Two coils of different phases share every slot of a servo motor's stator, with up to 310 V between them. Something must part them, in the slot and out to the ends of their turns. Measured from the motor's axis, the lane that the winding needle leaves free between the coils runs from 41.0 to 54.25 and is 3 mm wide. Measured from the middle of the stack, the end turns reach 54.1 each way and connecting wires cross at 57. The piece slides in lengthwise after winding, before the slot is closed, and is then varnished in place at up to 120 °C. Twelve slots a motor make 120,000 a year.

The lane is wider than insulation needs, because a winding needle has used it. A strip of 0.5 mm polyester is enough at 310 V and stiff enough to be pushed through a slot; thin film would buckle. It is cut from sheet on a steel-rule die.

The width of 13.25 fills the lane from the slot's floor to its closure, so no wire can creep round an edge. At 110 long it stands 0.9 mm past the end turns on both sides and still stops 2 mm short of the connecting wires. The corners have a 2 mm radius, which helps it enter between the coils without lifting a wire. Varnish fixes it.

The part in build123d (millimetres):

```python
"""Phase separator. x runs outward from the middle of the lane, 47.625 from the motor's axis; y runs along the slot from the middle of the stack."""

from build123d import *

SLOT_FLOOR = 54.5
LINER_T = 0.25
WEDGE_AT = 40.5
WEDGE_T = 0.5
SEPARATOR_L, SEPARATOR_T = 110, 0.5  # parts the two phases in a slot, out to their end turns
SEPARATOR_W = SLOT_FLOOR - LINER_T - WEDGE_AT - WEDGE_T


def oblong(x0, x1, y0, y1, at=0, r=0, plane=Plane.XY):
    with BuildSketch(plane.offset(at)) as s:
        with Locations(((x0 + x1) / 2, (y0 + y1) / 2)):
            Rectangle(x1 - x0, y1 - y0)
        if r:
            fillet(s.vertices(), r)
    return s.sketch


def centred(w, h, at=0, r=0, plane=Plane.XY):
    return oblong(-w / 2, w / 2, -h / 2, h / 2, at, r, plane)


with BuildPart() as p:
    extrude(centred(SEPARATOR_W, SEPARATOR_L, r=2), SEPARATOR_T)

result = p.part
```
